A trolley is tilted and pulled by a straight 22 mm tube, which two of these hold under a steel plate. Datum: the tube's axis. The plate's flat underside lies 17 mm above it and has two M6 threads, 19 mm ahead of the axis and 19 mm behind it. The plate's edge is 10 mm outboard of those threads, and the part shouldn't show beyond it.

Somebody pulling with one hand near the tube's end puts 630 N on the nearer holder, in any direction square to the tube. The tube mustn't turn or slide, and must come out with hand tools when it is bent. Fingers come close, so no sharp corners below. We need 600 a year.

A plain block does it: 6061-T6, 56 × 36 × 16 mm, milled and then drilled in a jig. A bent strap would need a tool and would pinch the tube less squarely.

The tube slides through a 22.2 mm bore. Two 6.6 mm holes run the full height, 19 mm either side of it, so long screws from below clamp the block to the plate and leave 4.6 mm of metal beside the bore. At 16 mm thick it ends 2 mm short of the plate's edge.

An M6 thread comes up from below into the bore for a set screw, which stops the tube turning and lets it go again. A tube bent at one end, outside the blocks, is drawn out toward that end. One bent at both ends or between the blocks won't slide through the bores: then the four long screws are undone, tube and blocks come off the plate together, and the blocks are slid off over a straight end, or the tube is sawn through between them. The set screw's thread weakens the 7.9 mm of metal under the tube, so I check there. Tightened to 3 N m, the screw loads it with about 3,000 / (0.2 × 6) = 2,500 N, and the pull can add its 630 N: 3,130 × 22 / 8 = 8,610 N mm on a section 10 mm wide, whose two lower corners lose 1 mm to chamfers and leave a modulus of 99.5 mm³, gives 87 MPa, against a yield of 276 MPa. The lower corners are rounded to 3 mm, but only along the tube. That alone would leave the outer edges of the two faces that the tube passes through sharp, and fingers reach them: so they have a 1 mm chamfer, except along the top, where the block seats on the plate.

The model, in build123d:

```python
"""Handle block. Z runs along the tube's axis, and Y points up to the plate."""

from build123d import *

TOP_Z = 1011
TOP_T = 12
HANDLE_Z = 982
HANDLE_D = 22
BLOCK_T = 16
BLOCK_L = 56
BLOCK_H = 36
BLOCK_PITCH = 38
BLOCK_BREAK = 1
TOP_UNDER = TOP_Z - TOP_T
CLEAR = {2.5: 2.9, 3: 3.4, 4: 4.5, 5: 5.5, 6: 6.6, 8: 9}
BLOCK_TOP = TOP_UNDER - HANDLE_Z

with BuildPart() as block:
    with BuildSketch() as sketch:
        with Locations((0, BLOCK_TOP)):
            Rectangle(BLOCK_L, BLOCK_H, align=(Align.CENTER, Align.MAX))
        fillet(sketch.vertices().group_by(Axis.Y)[0], 3)
        Circle(HANDLE_D / 2 + 0.1, mode=Mode.SUBTRACT)
    extrude(amount=BLOCK_T)
    # Fingers reach the edges round both end faces, but not the top ones, which lie against the plate
    chamfer([edge for face in block.faces().filter_by(Plane.XY) for edge in face.outer_wire().edges().sort_by(Axis.Y)[:-1]], BLOCK_BREAK)
    with Locations([Pos(way * BLOCK_PITCH / 2, BLOCK_TOP, BLOCK_T / 2) * Rot(90, 0, 0) for way in (1, -1)]):
        Hole(CLEAR[6] / 2)
    with Locations(Pos(0, BLOCK_TOP - BLOCK_H, BLOCK_T / 2) * Rot(90, 0, 0)):
        Hole(3, BLOCK_H / 2)

result = block.part
```
